- Lowest deck of a small two-wheel robot car; carries drives, cells, casters and the motor circuit.
- Datum: deck centre, x left, y rearward, mm.
- Tyres: 42 diameter, inner faces at x = ±34.5, axle at y = 3.8, 5 above the top face. They go on and off sideways with their motors.
- Motors lie on top, output faces at x = ±33; M2 screws at (±25, -6.0) and (±25, 13.6).
- M3 standoffs: (±41.9, -25.4), (±41.9, 33.0).
- Caster screws, 2 mm: (±8.25, ±50).
- Cell holders: 2 mm screws at (±32.2, -26.5), (±32.2, 32.0); contact tabs 1.6 wide at (±29, -22), (±29, 27.5).
- Sockets: 12 pins at 2.5 pitch about (0, 13.4); 2 pins at 2.0 pitch about (±12, -5.6).
- M3 accessories at front and rear.
- Outline within a 135 circle.
- Total load 5 N; dry indoor use.
- 3,000 a year.

The deck has to be a frame and a circuit, so it is a 1.6 mm FR4 board, drilled and routed without a special tool. It is a 120 mm disc, which covers every fixing and stays well inside the 135 mm circle.

The main cuts are for the wheels. Each is open to the rim, so a drive can slide out sideways with its wheel on. The inner edge is at x = 33, level with the motor's face and 1.5 mm from the tyre. The cut is 48.6 mm long about the axle, which leaves 3.3 mm at each end of the tyre, seen from above. The same 3.3 mm of board remains between the cut and each standoff hole. Its inner corners have a 1.5 mm radius.

M3 holes are 3.2 mm and the 2 mm screws get 2.2 mm. Contact tabs pass through 1.8 mm holes. Eight spare M3 holes, six in front and two behind, take accessories.

CAD program (OpenSCAD, mm):

```openscad
// Base deck.

$fn = 96;

DECK_D = 120;
DECK_T = 1.6;
PITCH = 2.54;
M3_HOLE = 3.2;
M2_HOLE = 2.2;
POST_X = 16.5 * PITCH;
POST_FRONT_Y = -10 * PITCH;
POST_REAR_Y = 13 * PITCH;
POSTS = [for (y = [POST_FRONT_Y, POST_REAR_Y], s = [-1, 1]) [s * POST_X, y]];
TYRE_W = 19;
TRACK = 88;
AXLE_Y = (POST_FRONT_Y + POST_REAR_Y) / 2;
TYRE_CLEAR = 1.5;
MOTOR_FACE_X = (TRACK - TYRE_W) / 2 - TYRE_CLEAR;
CLAMP_X = 25;
CLAMP_SCREW_Y = 9.8;
CLAMP_SCREWS = [for (s = [1, -1], t = [-1, 1]) [s * CLAMP_X, AXLE_Y + t * CLAMP_SCREW_Y]];
CASTER_Y = 50;
CASTER_SCREW_X = 8.25;
CASTER_HOLE = 2.2;
CASTER_SCREWS = [for (t = [-1, 1], s = [-1, 1]) [s * CASTER_SCREW_X, t * CASTER_Y]];
REAR_HOLES = [for (s = [-1, 1]) [s * 10 * PITCH, 19 * PITCH]];
BASE_HOLES = concat(
    [for (p = [[10, -19], [10, -14], [5, -16.5]], s = [-1, 1]) [s * p[0] * PITCH, p[1] * PITCH]],
    REAR_HOLES
);
CUTOUT_L = 48.6;  // for each wheel
CUTOUT_R = 1.5;
MOTOR_SOCKETS = [[12, -5.6, 0], [-12, -5.6, 0]];
BASE_SOCKET = [0, 13.4, 180];
CELL_L = 52;
CONTACT_T = 0.4;
CONTACT_HOLE = 1.8;
BUTTON_H = 1;
SPRING_FITTED = 4.6;
HOLDER_SCREW = [32.2, -4.5];
HOLDER_INSIDE = CELL_L + BUTTON_H + SPRING_FITTED + 2 * CONTACT_T;
CONTACT_X = (HOLDER_INSIDE - CONTACT_T) / 2;
HOLDERS = [[0, -22, 0], [0, 27.5, 180]];  // x, y, turn; before the turn plus is at -x and the mouth faces -y
LEAD_WAYS = 12;
LEAD_PINS = [for (k = [0 : LEAD_WAYS - 1]) [(k - (LEAD_WAYS - 1) / 2) * 2.5, 0]];  // JST XH
LEAD_PIN_HOLE = 0.95;
PH_PINS = [[-1, 0], [1, 0]];  // JST PH
PH_PIN_HOLE = 0.75;

// Places a part's features at its (x, y, turn) on the deck.
module turned(at) {
    translate([at[0], at[1]])
        rotate(at[2])
            children();
}

module holes(points, d) {
    for (p = points)
        translate(p)
            circle(d = d);
}

module rounded_rectangle(size, r) {
    offset(r = r)
        square([size[0] - 2 * r, size[1] - 2 * r], center = true);
}

module plan() {
    difference() {
        circle(d = DECK_D, $fn = 360);

        for (s = [-1, 1])
            translate([s * (MOTOR_FACE_X + DECK_D / 4), AXLE_Y])
                rounded_rectangle([DECK_D / 2, CUTOUT_L], CUTOUT_R);

        holes(concat(POSTS, BASE_HOLES), M3_HOLE);
        holes(CASTER_SCREWS, CASTER_HOLE);
        holes(CLAMP_SCREWS, M2_HOLE);

        for (at = HOLDERS)
            turned(at) {
                holes([for (s = [-1, 1]) [s * HOLDER_SCREW[0], HOLDER_SCREW[1]]], M2_HOLE);
                holes([for (s = [-1, 1]) [s * CONTACT_X, 0]], CONTACT_HOLE);
            }

        turned(BASE_SOCKET)
            holes(LEAD_PINS, LEAD_PIN_HOLE);
        for (at = MOTOR_SOCKETS)
            turned(at)
                holes(PH_PINS, PH_PIN_HOLE);
    }
}

linear_extrude(height = DECK_T)
    plan();
```
